Design the tray that carries the washing drone's obstacle cameras above its two batteries. 200 a year. Datum: underside, X forward, Y left, mm.

- Frame below: M3 screws at (−90, 0), (−34, 0), (52, ±12); they must stay tight.
- Cover: outside corners (127, ±38), (107, ±55), (−96, ±55), (−114, ±40), wall 1.8, sealed by a soft bead. Its 2.9 screws: (−80, ±29), (88, ±29), height 16.
- Camera ears, 2.2 screws: height 10 at (−28, ±38.2), (52, ±38.2), (110.2, ±14), (−97.2, ±14); height 18.8 at (−66, ±21).
- Board, 2.2 screws: height 8 at (−21, ±22), (41, ±22).
- Batteries slide in underneath from the rear. Their keels run at y = 23 and −31. Width is 2.3 at x = −35 and 0.9 at x = 43; clearance below us grows from 0.2 to 0.9. A pack turned over must not enter. The packs are centred on y = ±37; their lower keels, at y = 31 and −23, run in like grooves with like bars on the deck below.
- A cable rises at x = 84.

Eighteen screw seats at four heights, with battery guides on the other face, suit one PC-ABS moulding with a straight pull. The plate is 2 mm thick and stops 0.6 mm short of the cover's wall, which leaves room for the bead.

The four frame screws pass through 4.5 mm holes. These take metal sleeves, so the screws clamp metal and the plastic can't creep under them. The seats are bosses with 0.6° of draft and blind cored holes for thread-forming screws.

Underneath, walls 2 mm high form the two grooves. Each is 10.5 mm wide at its mouth, 2.5 mm along its straight part and 1.1 mm at the front end, so the keel has 0.1 mm a side when home. A ramp rises 0.8 mm and takes up the height in the same way. Bars beside the mouths reach out to y = ±45. Turned over, a left pack brings its upper keel to y = 43 and is stopped here. A right pack brings it to y = −51, 6 mm beyond the bar, and passes the tray; the deck's bar must stop that one, by its lower keel at y = −43. A 14 × 36 mm slot passes the cable.

The model, in CadQuery:

```python
"""Lid tray."""

from math import radians, tan
import cadquery as cq

BOTH = (1, -1)
WALL = 1.8  # moulded covers
SEAM = 0.6
LIMITER = (4.5, 3.2, 2)  # metal sleeves that take a screw's load through a cover
PILOT = {2.2: 1.8, 2.9: 2.4}  # cored holes for thread-forming screws
BULK_X = 49
BULK_T = 6
BULK_MID = BULK_X + BULK_T / 2
SPINE_HEADS = (-90, -34)
BULK_HEAD_Y = 12
LID_PLAN, LID_R = ((127, 38), (107, 55), (-96, 55), (-114, 40)), 9
LID_H, TRAY_T, EYE_Z = 28, 2, 10
LID_SCREWS, LID_POST = [(x, s * 29) for x in (-80, 88) for s in BOTH], 16
SIDE_EYE_X = 12
TOP_EYE_X = -56
LID_CABLE_X = 84
LONG_EAR, SHORT_EAR, EAR_BACK, FLAT_EARS, FLAT_SEAT = 40, 14, 14, [(s * 21, 10) for s in BOTH], 7
PACK_X = -35
KEEL_Y = {1: 23, -1: 31}  # the left pack's upper and lower keels: unlike, so that a pack goes in one way only
KEEL_L, KEEL_W, KEEL_GAP, KEEL_PLAY = 78, (2.3, 0.9), (0.2, 0.9), 0.1  # width, and gap to the bay, at the pack's middle and ends
RAIL_W, RAIL_H, RAIL_MOUTH, RAIL_THROAT, RAIL_FLARE, RAIL_BAR = 1.4, 2, -104, -92, 4, (6, 45)
VISION_Z = 8
VISION_SCREWS = [(x, s * 22) for x in (-21, 41) for s in BOTH]


def post(at, along, d, length, draft=1.0):
    """A drafted boss: d across at its free end, growing along its length."""
    return cq.Solid.makeCone(d / 2, d / 2 + length * tan(radians(draft)), length, cq.Vector(*at), cq.Vector(*along))


def whole(half):
    return [*half, *((x, -y) for x, y in half[::-1])]


EYE_SET_BACK = 2.8
EAR_INSET = EYE_SET_BACK + EAR_BACK
SIDE_EARS = [(SIDE_EYE_X + e * LONG_EAR, s * (LID_PLAN[1][1] - EAR_INSET), EYE_Z) for s in BOTH for e in BOTH]
END_EARS = [(x - s * EAR_INSET, e * SHORT_EAR, EYE_Z) for x, s in ((LID_PLAN[0][0], 1), (LID_PLAN[-1][0], -1)) for e in BOTH]
TOP_EARS = [(TOP_EYE_X - back, y, LID_H - WALL - 0.4 - FLAT_SEAT) for y, back in FLAT_EARS]
TOWER_HEADS = [(x, 0) for x in SPINE_HEADS] + [(BULK_MID, s * BULK_HEAD_Y) for s in BOTH]


def pack_rails():
    """The batteries' grooves under the tray. Each has a flared mouth, and closes on the tapered keel
    at its sides and floor as the pack comes home. Bars on both sides of the mouths stop a pack that is the wrong way round."""
    wide, narrow = (w / 2 + KEEL_PLAY for w in KEEL_W)
    end, solids = PACK_X + KEEL_L, []
    flank = [(RAIL_MOUTH, wide + RAIL_FLARE), (RAIL_THROAT, wide), (PACK_X, wide), (end, narrow)]
    for side in BOTH:
        y = KEEL_Y[side]
        for k, bar in zip(BOTH, RAIL_BAR[::-1]):
            inside = [(x, side * (y + k * half)) for x, half in flank]
            outside = [(x, side * (y + k * (half + RAIL_W))) for x, half in flank]
            barrier = [(RAIL_THROAT, side * bar), (RAIL_THROAT + RAIL_W, side * bar), (RAIL_THROAT + RAIL_W, outside[1][1])]
            solids.append(
                cq.Workplane("XY", origin=(0, 0, 0.5))
                .polyline(inside[::-1] + outside[:2] + barrier + outside[2:])
                .close()
                .extrude(-(RAIL_H + 0.5))
            )
        ramp = [(PACK_X - 11, 0.5), (PACK_X - 11, 0), (end, KEEL_PLAY - KEEL_GAP[1]), (end, 0.5)]
        solids.append(cq.Workplane("XZ", origin=(0, side * y, 0)).polyline(ramp).close().extrude(1.5, both=True))
    return solids


tray = (
    cq.Workplane("XY")
    .polyline(whole(LID_PLAN))
    .close()
    .offset2D(-(WALL + SEAM))
    .extrude(TRAY_T)
    .edges("|Z")
    .fillet(LID_R - WALL - SEAM)
    .faces(">Z")
    .workplane(origin=(0, 0, TRAY_T))
    .pushPoints(TOWER_HEADS)
    .hole(LIMITER[0])
)
cable = cq.Workplane("XY", origin=(LID_CABLE_X, 0, 0)).rect(14, 36).extrude(TRAY_T).edges("|Z").fillet(5)
tray = tray.cut(cable)

for rail in pack_rails():
    tray = tray.union(rail)

small = SIDE_EARS + END_EARS + [(x, y, VISION_Z) for x, y in VISION_SCREWS] + TOP_EARS
bosses = [(top, 2.2) for top in small] + [((x, y, LID_POST), 2.9) for x, y in LID_SCREWS]
for top, screw in bosses:
    tray = tray.union(cq.Workplane(obj=post(top, (0, 0, -1), 2.1 * screw, top[2] - 1, 0.6)))
for (x, y, z), screw in bosses:
    floor = z - 6 if screw < 2.5 else TRAY_T + 2
    tray = tray.cut(cq.Workplane(obj=post((x, y, floor), (0, 0, 1), PILOT[screw] - 0.15, z, 0.6)))

result = tray
```
